An M8 sensor plug is locked in its socket by a part that fingers turn, with up to 0.4 N m, while the cable stays still. It screws into an M8 x 1 female thread and turns on a plastic core: from the mating face, the core has a 6.8 mm rim ending at 2.1, a 6.3 journal to a shoulder at 8.5, and 5.4 behind it. It must push the core forward by that shoulder and never touch the rim. It is fitted from behind before a soft grip is moulded on, whose front face stands at 15; sockets sit side by side, so 11 mm is the largest diameter. We make 200,000 a year.

Everything here is round and on one axis, so the sleeve is turned from free-cutting brass C360 in one chucking.

The bore is stepped: 6.4 as far as the core's shoulder at 8.5 and 5.5 behind, 0.1 more than the core at each place. The step pushes on the shoulder. The front edge lies at 2.15, so it stays clear of the rim when the sleeve is tight.

The M8 x 1 thread runs from there to 7.2 and runs out on the plain 8 mm cylinder. A relief groove would cut into a wall that has only about 0.2 under the thread's root: 3.9 mm², which carries 250 N from firm fingers at about 65 MPa. A 0.5 chamfer starts the thread.

The finger ring is 9.6 across, from 8.7 to 14.4, with a diamond knurl behind a plain band. It leaves 0.6 before the grip, so the sleeve turns freely.

CAD program (build123d, mm):

```python
"""Coupling sleeve."""

from build123d import *

THREAD_D = 8
THREAD_CHAMFER = 0.5
RIM_L = 2.1
JOURNAL_D = 6.3
SHOULDER_Z = 8.5
CARRIER_D = 5.4
SLEEVE_Z, SLEEVE_PLAY, SLEEVE_LEAD = RIM_L + 0.05, 0.1, 0.1  # it stops short of the core's rim, so that it pushes only on the shoulder
RING_D = 9.6
RING_Z = 8.7
RING_END = 14.4
RING_CHAMFER = 0.5
FROM_Z = (Align.CENTER, Align.CENTER, Align.MIN)

with BuildPart() as sleeve:
    with Locations((0, 0, SLEEVE_Z)):  # the thread runs out before the ring
        Cylinder(THREAD_D / 2, RING_Z - SLEEVE_Z, align=FROM_Z)
    chamfer(sleeve.edges().sort_by(Axis.Z)[0], THREAD_CHAMFER)
    with Locations((0, 0, RING_Z)):  # diamond knurled behind a plain band
        Cylinder(RING_D / 2, RING_END - RING_Z, align=FROM_Z)
    chamfer(sleeve.edges().filter_by(GeomType.CIRCLE).group_by(SortBy.RADIUS)[-1], RING_CHAMFER)
    for d, end in ((JOURNAL_D, SHOULDER_Z), (CARRIER_D, RING_END)):
        Cylinder((d + SLEEVE_PLAY) / 2, end, align=FROM_Z, mode=Mode.SUBTRACT)
    chamfer(sleeve.faces().sort_by(Axis.Z)[0].inner_wires()[0].edges(), SLEEVE_LEAD)

result = sleeve.part
```
